Water and grit must be kept out of the gap between a bicycle's wheel shell and its freehub, where the small drive bearings begin. Measured from the shell's end face, a groove in the fixed core runs from 1.5 to 2.6 mm with a floor 24.8 mm across; its outer wall stands 27.6 mm across and its shell-side wall 26 mm. Around it turns a smooth steel bore of 29.4 mm, starting at 0.4 mm with a lead-in to 0.7 mm. Drag on the turning bore must stay well below 225 N mm, or the slack chain is carried along when coasting. The seal works in grease, and 200,000 are needed a year.

A lip seal in nitrile rubber suits the grease and the small space. Its 1 mm foot is 24.4 mm in the bore, so it stretches 0.4 mm over the groove's floor and holds itself there. From the foot a 0.8 mm lip slants at 40 degrees outward and toward the shell, the side the dirt comes from. As moulded, the edge just meets the 29.4 mm bore; stretching the foot pushes it out by 0.2 mm, and that is the whole wiping pressure. I estimate about 7 N in all, so with a friction of 0.3 the drag is 7 x 0.3 x 14.7 = 31 N mm, far under the limit. The lip ends 0.7 mm short of the shell's face. It is compression moulded, parted behind the lip's edge.

The part in OpenSCAD (millimetres):

```openscad
// Rear seal. As moulded, its slanted lip just meets the outer body's bore; stretched into its groove, it wipes with about 7 N.

$fn = 96;

SEAT_D = 29.4;
FOOT_L = 2.6;
SEAL_D = 24.8;
SEAL_STRETCH = 0.2;
SEAL_T = 1;
SEAL_LIP_T = 0.8;
SEAL_LIP_AT = 1.3;
SEAL_SLANT = 40;

function polar(radius, angle, centre = [0, 0]) = centre + radius * [cos(angle), sin(angle)];

r = SEAL_D / 2 - SEAL_STRETCH;
lip = [SEAT_D / 2, SEAL_LIP_AT];
knee = [lip[0] - (FOOT_L - SEAL_LIP_AT) / tan(SEAL_SLANT), FOOT_L];

module seal() {
    rotate_extrude()
        polygon([
            [r, FOOT_L - SEAL_T],
            [knee[0], FOOT_L - SEAL_T],
            polar(SEAL_LIP_T, 270 - SEAL_SLANT, lip),
            lip,
            knee,
            [r, FOOT_L],
        ]);
}

seal();
```
